Where a robot cleaner's side brush shaft enters the body, hair and grit try to climb into the gearbox. A ring has to stop them.

- The shaft is 7.9 mm thick here, plastic, and turns at 200 rpm.
- Below, the chassis has an 8.8 mm hole in a flat face; take this face as the datum.
- Above, the gearbox ends in a flat boss, 12 mm across, 1.3 mm over the datum.
- Nothing else stands within 12 mm of the shaft's axis.
- The drive is weak (0.035 N·m), so drag must be slight.
- Two per robot, 120,000 a year.

Felt catches dust and hair yet hardly brakes a shaft; a rubber lip would press on it harder. A flat ring can be cut from sheet on a steel-rule die.

At 1.5 mm thick it is squeezed by 0.2 mm between chassis and boss. That keeps it from turning and closes the way round its outside. The 7.5 mm bore is 0.4 mm smaller than the shaft, so the felt touches the shaft all round, and the ring covers the chassis's 8.8 mm hole. The outside is 15 mm, so the ring reaches 1.5 mm beyond the boss all round.

A bore that clears the shaft, even by 0.1 mm all round, wouldn't close the way along it: a hair is 0.05 to 0.1 mm thick, and passes such a gap, as does fine grit. The drive can bear the felt's touch: at a pressure of some 0.02 N/mm² on 32 mm² of shaft, with a friction of 0.3, the drag is about 0.0008 N·m, or 2% of its torque.

The model, in CadQuery:

```python
"""Dust washer."""

import cadquery as cq

# the bore is 0.4 mm under the shaft's 7.9, so the felt touches it all round
washer = cq.Workplane("XY").circle(7.5).circle(3.75).extrude(1.5)

result = washer
```
